- Holds a rotor motor on the end of a drone's arm and, on half of the arms, a spray head under it.
- Datum: tube axis and motor shaft; x outward along the tube, z up.
- Arm: carbon fibre tube, 50 mm outside, which must not be crushed or scored. It has a 5.1 mm hole underneath at x −14 that fixes the motor's roll.
- Motor: flat foot at z 36, four M5 threads at (±20, ±46), screwed from below.
- Spray head: flat face at z −35, four M3 screws at x −7 and 27, y ±17; its cable comes through a 16 mm way at x 10.
- Peak load: 500 N lift and 32 N m about the shaft, with vibration.
- Must come off the tube with hand tools. Rain and spray mist.
- 1,200 a year.

Tube, motor face and spray-head face all run parallel to the arm, so one constant section can form them. I extrude that section in 6061-T6, saw it to 70 mm, then slit, drill and tap it. A casting would need its bore machined.

A 4 mm ring surrounds the tube. A 2 mm slit on one side and two M5 pinch screws close it evenly over 70 mm, which spares the carbon. Friction alone should not set the motor's roll, so an M5 screw through the foot enters the tube's hole.

The top flange is 104 mm wide and 5 mm thick. At peak each side carries 250 N at 31 mm from the neck: 7,750 N mm / 292 mm³ = 27 MPa. Its open underside leaves room for the motor screws' heads.

The foot is 44 mm wide, with the four M3 threads and the cable way. The part is anodised, with threads masked.

The part in FreeCAD (millimetres):

```python
"""Motor mount."""

import FreeCAD as App
import Part
from FreeCAD import Vector
from math import sqrt

CLEAR = {3: 3.4, 4: 4.5, 5: 5.5, 6: 6.6, 8: 8.4}
TUBE_D = 50
MOUNT_L, MOUNT_TOP, MOUNT_FOOT, MOUNT_SLIT, MOTOR_SCREW, PINCH_SCREW = 70, 36, -35, 2, (20, 46), (18, 34)
MOUNT_KEY_X = -14  # a screw through the foot into a hole of the tube
NOZZLE_X = 10
NOZZLE_WAY_D = 16
CUP_SCREW = 17
X, Z = Vector(1, 0, 0), Vector(0, 0, 1)


def four(a, b):
    return [(a, b), (-a, b), (-a, -b), (a, -b)]


def rect(x0, x1, y0, y1, r=0):
    return [(x0, y0, r), (x1, y0, r), (x1, y1, r), (x0, y1, r)]


def both_x(half):
    return [*half, *((-p[0], *p[1:]) for p in reversed(half))]


def sketch(corners, level=0):
    """A face across x from square corners (y, z) or (y, z, radius)."""
    spots = [Vector(level, c[0], c[1]) for c in corners]
    bends = []
    for k, c in enumerate(corners):
        p = spots[k]
        r = c[2] if len(c) > 2 else 0
        if r:
            back = (spots[k - 1] - p).normalize()
            on = (spots[(k + 1) % len(spots)] - p).normalize()
            bends.append([p + back * r, p + (back + on) * (r - r / sqrt(2)), p + on * r])
        else:
            bends.append([p])
    edges = []
    for bend, following in zip(bends, bends[1:] + bends[:1]):
        if len(bend) == 3:
            edges.append(Part.Arc(*bend).toShape())
        if (following[0] - bend[-1]).Length > 1e-6:
            edges.append(Part.LineSegment(bend[-1], following[0]).toShape())
    return Part.Face(Part.Wire(edges))


def pad(corners, start, end):
    """An extrusion along x from start to end."""
    return sketch(corners, start).extrude(X * (end - start))


# at, along, d, depth
MOUNT_BORES = [*((Vector(x, y, MOUNT_TOP), -Z, CLEAR[5], 5) for x, y in four(*MOTOR_SCREW)),
               *((Vector(k * PINCH_SCREW[0], PINCH_SCREW[1], -6), Z, CLEAR[5], 5.2) for k in (-1, 1)),
               *((Vector(k * PINCH_SCREW[0], PINCH_SCREW[1], MOUNT_SLIT / 2), Z, 5, 8) for k in (-1, 1)),
               *((Vector(NOZZLE_X + x, y, MOUNT_FOOT), Z, 3, 5) for x, y in four(CUP_SCREW, CUP_SCREW)),
               (Vector(NOZZLE_X, 0, MOUNT_FOOT), Z, NOZZLE_WAY_D, 13),
               (Vector(MOUNT_KEY_X, 0, MOUNT_FOOT), Z, 5, 11)]

half = MOUNT_L / 2
mount = Part.makeCylinder((TUBE_D + 8) / 2, MOUNT_L, Vector(-half, 0, 0), X)
mount = mount.multiFuse([
    pad(both_x([(52, MOUNT_TOP, 1), (52, MOUNT_TOP - 5, 1), (15, MOUNT_TOP - 5, 2), (15, 20)]), -half, half),
    pad(both_x([(22, MOUNT_FOOT, 1), (22, MOUNT_FOOT + 5, 1), (11, MOUNT_FOOT + 5, 1), (11, -20)]), -half, half),
    pad(rect(20, 40, -6, 9, 1), -half, half),
]).removeSplitter()
mount = mount.cut(Part.makeCylinder(TUBE_D / 2, MOUNT_L, Vector(-half, 0, 0), X))
mount = mount.cut(Part.makeBox(MOUNT_L, 45, MOUNT_SLIT, Vector(-half, 0, -MOUNT_SLIT / 2)))
for at, along, d, depth in MOUNT_BORES:
    mount = mount.cut(Part.makeCylinder(d / 2, depth, at, along))

result = mount.removeSplitter()
Part.show(result)
```
